In a lawn mower the blade motor stands in a cup that a screw raises and lowers. This cap closes the cup and links it to that screw.
- Datum: the cup's rim, on the screw's axis.
- Cup: mouth 58.9 mm across; four 2.9 mm screws on a 75 mm circle, at 45°.
- Nut: round knurled brass, 22 mm across and 11 mm long, top level with the rim, with a groove 1 mm deep and 2 mm wide round it. It must neither turn nor slip, and must stay on the axis.
- Screw: 16 mm, passes right through.
- Guide sleeves beside the cup begin 39 mm from the axis, at 90° and 270°.
- Load: 8 N of hanging weight, and knocks from stones.
- Inside the sealed body.
- 30,000 needed a year.

The cup hangs from the nut, so its weight pulls the cap down onto the nut's top. I let a 3 mm plate cover the nut there, with a hole of 17.2 mm for the screw. The bearing ring left is about 150 mm², far more than 8 N needs.

The cap is moulded round the nut in PA6 with 30% glass. Plastic fills the nut's knurl and groove, which keeps it from turning, and from slipping out below when a stone pushes the cup up. A boss 28 mm across leaves 3 mm of wall round the nut.

If nut and guides weren't in line the cup would bind, so four ribs under the plate centre the cap in the mouth, with 0.1 mm of play. The plate is 70 mm across, with small ears only at the four screws, and so clears the guide sleeves by 4 mm.

CAD program (CadQuery, mm):

```python
"""Cup cap. Its ribs centre it in the cup. The origin lies on the screw's axis, 168 mm below the cup's rim."""

import math
import cadquery as cq

SMALL = (2.9, 2.3, 3.3, 6.2)
CUP_Z, CUP_TOP, CUP_R, CUP_WALL, CAP_SCREW_R = 68, 168, 31, 2.5, 37.5
LEAD_D = 16
NUT_D = 22
NUT_L = 11


def tan(degrees):
    return math.tan(math.radians(degrees))


def rib(a, b, z0, z1, t=1.6, short=0.0):
    """A drafted rib along X from a to b, rooted at z0 and t thick there; at z1, below z0, it is shorter by so much at b."""
    thin = (z0 - z1) * tan(0.6)
    return (
        cq.Workplane("XY", origin=(0, 0, z1))
        .moveTo((a + b - short) / 2, 0)
        .rect(b - a - 2 * thin - short, t - 2 * thin)
        .workplane(offset=z0 - z1)
        .moveTo((a + b) / 2, 0)
        .rect(b - a, t)
        .loft(ruled=True)
    )


CUP_MOUTH = CUP_R - CUP_WALL + (CUP_TOP - CUP_Z) * tan(0.55)

NUT_GROOVE = (20, 4.5, 2)


def nut_boss():
    """The boss round the height nut, which is moulded in."""
    d, z, width = NUT_GROOVE
    bottom = CUP_TOP - NUT_L
    r = NUT_D / 2 + 3
    return (
        cq.Workplane("XZ")
        .polyline([
            (NUT_D / 2, bottom),
            (r - NUT_L * tan(0.7), bottom),
            (r, CUP_TOP),
            (NUT_D / 2, CUP_TOP),
            (NUT_D / 2, bottom + z + width),
            (d / 2, bottom + z + width),
            (d / 2, bottom + z),
            (NUT_D / 2, bottom + z),
        ])
        .close()
        .revolve(360, (0, 0, 0), (0, 1, 0))
    )


cap = (
    cq.Workplane("XY", origin=(0, 0, CUP_TOP))
    .circle(CUP_R + 4)
    .extrude(3)
    .polarArray(CAP_SCREW_R, 45, 360, 4)
    .circle(4.5)
    .extrude(3)
    .polarArray(CAP_SCREW_R, 45, 360, 4)
    .circle(SMALL[2] / 2)
    .cutThruAll()
)
cap = cap.cut(
    cq.Workplane("XY", origin=(0, 0, CUP_TOP)).circle(LEAD_D / 2 + 0.6).extrude(3)
)
cap = cap.union(nut_boss())
for a in range(45, 360, 90):
    cap = cap.union(
        rib(12, CUP_MOUTH - 0.1, CUP_TOP, CUP_TOP - 6, 2, 0.4).rotate((0, 0, 0), (0, 0, 1), a)
    )

result = cap
```
